Two of these run inside a robot's forearm, each from a belt pulley to a gear pinion, so 800 are needed a year. Counted from the pinion's end, a clamp coupling with a 10 mm bore grips the shaft up to 19 mm, the pulley's hub lies at 250 to 269 mm with a 3 × 3 × 16 mm key centred at 259 mm, and a ball bearing of 10 mm bore lies at 270 to 278 mm. Torque is 3.8 N m at peak and speed up to 4550 rpm; for service the shaft must slide 48 mm back through pulley and bearing while both stay in place.

Sliding back through the pulley and the bearing rules out shoulders and steps, so the shaft is one diameter from end to end. Ground C45 shafting of 10 mm already fits coupling, pulley and bearing. It is sawn to 276 mm, which leaves 2 mm to the pinion, and only the keyseat is milled. Left sharp, a sawn end would carry a burr that jams in the bearing or scores its bore, so both ends are turned to a 0.5 mm chamfer, and the keyseat's edges are deburred before the shaft is fitted. The rear chamfer leaves the bearing 7.5 of its 8 mm of seat.

The keyseat is 64 mm long: 16 mm for the key and 48 mm for the slide. The key sits at its rear end in service. At 1.8 mm deep it leaves 8.2 mm of sound core, so peak torsion is 16 × 3800 / (π × 8.2³) ≈ 35 MPa. Over the free 251 mm the bare shaft would whirl at about 19,000 rpm, four times its top speed.

The model, in CadQuery:

```python
"""Drive shaft. It lies along z, and the pinion's end, from which the brief counts, is at z = 125."""

import cadquery as cq

DRIVE_SHAFT_U = (127, 403)
DRIVE_SHAFT_D = 10
EDGE = 0.5  # the chamfer that takes the burr off each sawn end
PULLEY_U = 375
PULLEY_KEY_L, PULLEY_KEY_DEEP, SHAFT_SLIDE = 16, 1.8, 48
KEY_WIDE = 3

DRIVE_SHAFT_KEYSEAT = (
    cq.Workplane("YZ", origin=(DRIVE_SHAFT_D / 2 - PULLEY_KEY_DEEP, 0, PULLEY_U + 9 - SHAFT_SLIDE / 2))
    .rect(KEY_WIDE, PULLEY_KEY_L + SHAFT_SLIDE)
    .extrude(PULLEY_KEY_DEEP + 1)
    .edges("|X")
    .fillet(KEY_WIDE / 2 - 0.01)  # the cutter's radius, which stays in its corners
)

shaft = (
    cq.Workplane("XY", origin=(0, 0, DRIVE_SHAFT_U[0]))
    .circle(DRIVE_SHAFT_D / 2)
    .extrude(DRIVE_SHAFT_U[1] - DRIVE_SHAFT_U[0])
    .edges("%CIRCLE")
    .chamfer(EDGE)
    .cut(DRIVE_SHAFT_KEYSEAT)  # its edges are deburred, as they slide through the bearing
)

result = shaft
```
